A robot joint's output hub carries the inner ring of a crossed roller bearing, and that ring has to be held against the hub's shoulder.

- Take the ring's free face as zero, positive away from the shoulder.
- The hub is of stainless 303. It has an M25 × 0.5 external thread that ends with the hub at +2.0 mm.
- A thin gear cup sits on the hub's end. Its flexing wall spreads out from +2.8 and must stay free.
- The bearing's inner ring reaches Ø32.2. Outside Ø33.2 lies its outer ring, which doesn't turn with the hub.
- The arm tilts the bearing with 9 N m, in either direction, and the ring must not lift.
- The space is greased and sealed.
- It is fitted before the gear case, so a tool can reach it from the side.
- 400 a year.

To stop the ring lifting under 9 N m, the clamp force must be about 4 × 9 / 0.028 = 1.3 kN on a contact circle of some 28 mm. A thin nut on the hub's fine thread gives that within the height there is.

It is 2 mm thick, flush with the hub's end, which leaves 0.8 mm to the flexing cup. Four turns of thread carry the load at about 1,300 / (π × 25 × 2 × 0.5) = 17 MPa.

The tilt reverses, so the nut could work loose, let the ring lift and rub on the cup. Removable thread locker holds it. Both threads are first cleaned of grease and wetted with activator, as the locker cures slowly on stainless. The nut is tightened while the locker is wet, which also helps to keep its thread from seizing on the hub's, and none may run into the bearing.

The outside is a hexagon, 30 mm across flats. Its full corners would reach Ø34.6 and overhang the ring that stands still. I therefore turn the blank to Ø32 first, which leaves six flats about 11 mm long, enough for a thin spanner.

Stainless 303 cuts a clean fine thread. The nut is turned and threaded from hollow bar, its flats are milled, and it is parted off.

The part in build123d (millimetres):

```python
"""Large hub nut.

It is drawn in its place in the joint: the ring's free face, the brief's zero, lies at z = -36.5, and +z points away from the hub's shoulder.
"""

from collections import namedtuple
from build123d import *

SHOULDER_OFFSET = 84.5
EDGE = 0.3  # lead-in and edge break
FINEST = 0.5  # pitch of the hub nuts and the code discs' hubs
STUB_UNDER = 0.4  # the stub is this much thinner than the barrel
TRIM_CORD, TRIM_GROOVE, TRIM_LAND = 1.5, 1.8, 0.5  # the ring round the stub's root, its groove, and from there to the socket's floor
CAP_H = 8
ROLLER_W = 8
NUT_LIP = 1.6
HUB_NUT_T = 2
CAM_HUB_L = 5
CARRIER_T = 3.2
CARRIER_FLOOR = 1.8
END_WINDING = 2.2
BEARING_W = 4
BRAKE_PILOT = 1.5
BRAKE_PLATE = 1
BRAKE_DISC = 1.2
AIR_GAP = 0.1
CHAMBER = 40  # the room for encoders and board
BOARD_T = 1.6
POST_H = 5


class Size:
    """One size of joint. Its z runs along the axis toward the cap, its x along the stub, from where the two cross."""

    def __init__(self, **sizes):
        self.__dict__.update(sizes)
        self.r = self.d / 2
        self.stub_r = self.r - STUB_UNDER / 2
        self.bore = self.d - 5  # gear bore and stub socket
        self.thread = self.d - 3
        self.seal_bore = self.d - 2.3  # squeezes the cap's greased O-ring by 0.15
        self.rear = self.back - CAP_H
        self.floor = self.stub - self.socket_depth
        self.trim_bore, self.trim_x = self.d - 2 * TRIM_CORD, self.floor - TRIM_LAND - TRIM_GROOVE
        self.seam = self.stub - self.step  # where the next link begins
        self.hub_face = self.seam - self.socket_depth
        self.hub_ring = self.ring - self.step
        self.roller_z = self.seam + 2
        self.nut_face = self.roller_z - NUT_LIP
        self.nut_od, self.nut_root = self.d - 1, self.thread - 1.1
        self.seal_id, self.seal_od = self.roller_id + 3, self.roller_id + 10
        self.clamp_z = self.roller_z + ROLLER_W
        self.hub_nut_flats, self.hub_nut_od = 1.2 * self.roller_id, self.roller_id + 7
        self.cup_z = self.clamp_z + HUB_NUT_T
        self.washer_z = self.cup_z + self.boss_t
        self.dowel_z = self.washer_z - 0.1 - self.boss_dowel[1]
        self.spline_z = self.cup_z + self.cup_depth
        self.carrier_z = self.spline_z + self.spline_w
        self.front_bearing = self.carrier_z + CARRIER_FLOOR
        self.stack_z = self.carrier_z + CARRIER_T + 3
        self.stack_end = self.stack_z + self.stack
        self.shaft_tip = self.spline_z - CAM_HUB_L
        self.brake_z = self.stack_end + END_WINDING + 0.5
        self.armature_z = self.brake_z + BRAKE_PLATE + BRAKE_DISC + AIR_GAP
        self.flats_z, self.collar_end = self.brake_z - 0.4, self.armature_z + 0.5
        self.bulkhead = self.brake_z + self.brake_l
        self.slot_floor = self.stack_end - 1.5 if self.motor < CHAMBER else self.bulkhead - BRAKE_PILOT - 0.5
        self.rear_bearing = self.bulkhead + 0.3
        self.deck = self.rear_bearing + 5.5  # rear face of the bulkhead
        self.shaft_thread, self.shaft_end = self.rear_bearing + BEARING_W - EDGE, self.deck + 1.6
        self.tube_z, self.tube_end = self.roller_z + 1, self.shaft_end + 3.2
        self.board_z = self.deck + 6.3
        self.bridge_z = self.board_z + BOARD_T + POST_H
        self.channel = (self.stack_end + 8.5, self.deck - 2.5)
        self.hollow, self.hollow_floor = self.bore - 14, self.r - 0.5


LARGE = Size(name="Large", d=55, front=-44, back=46, stub=38, ring=34, socket_depth=8, step=SHOULDER_OFFSET, vent=11.5, screw=2.5, screw_l=6,
             roller_id=25, roller_od=41, nose=43.6, cup_room=38,
             gear_pd=35.6, cup_depth=17.5, spline_w=6, spline_pcd=44, spline_screw=3,
             boss=23, boss_t=3, boss_bore=11, boss_pcd=17, boss_screw=3, boss_screw_l=10, boss_dowel=(3, 8),
             motor=48, stack=8, air_gap_d=31, slots=18, poles=20, brake_l=9.3)
Bow = namedtuple("Bow", "r z radius")  # a corner of an outline that is reached by an arc


def half_section(*corners):
    """The face that a round piece is revolved from. A corner is (r, z), (r, z, chamfer) or a Bow."""
    points = []
    for before, corner, after in zip((corners[-1], *corners), corners, (*corners[1:], corners[0])):
        if len(corner) == 2 or isinstance(corner, Bow):
            points.append(corner)
        else:
            at = Vector(corner[:2])
            points += [tuple(at + (Vector(other[:2]) - at).normalized() * corner[2])[:2] for other in (before, after)]
    with BuildSketch(Plane.XZ) as section:
        with BuildLine():
            for a, b in zip(points, points[1:] + points[:1]):
                if isinstance(b, Bow):
                    RadiusArc(a[:2], b[:2], b.radius)
                else:
                    Line(a[:2], b[:2])
        make_face()
    return section.sketch


def ring_section(bore, outside, z0, z1, edge=0):
    return half_section(*[(r, z, edge) if edge else (r, z) for r, z in ((bore / 2, z0), (outside / 2, z0), (outside / 2, z1), (bore / 2, z1))])


def hub_nut_hexagon(j):
    with BuildSketch(Plane.XY.offset(j.clamp_z)) as hexagon:
        RegularPolygon(j.hub_nut_flats / 2, 6, major_radius=False)
    return hexagon.sketch


def hub_nut_section(j, threaded=True):
    return ring_section(j.roller_id - (0 if threaded else FINEST), j.hub_nut_od, j.clamp_z, j.cup_z)


j = LARGE

with BuildPart() as nut:
    revolve(hub_nut_section(j), Axis.Z)
    extrude(hub_nut_hexagon(j), HUB_NUT_T, mode=Mode.INTERSECT)

result = nut.part
```
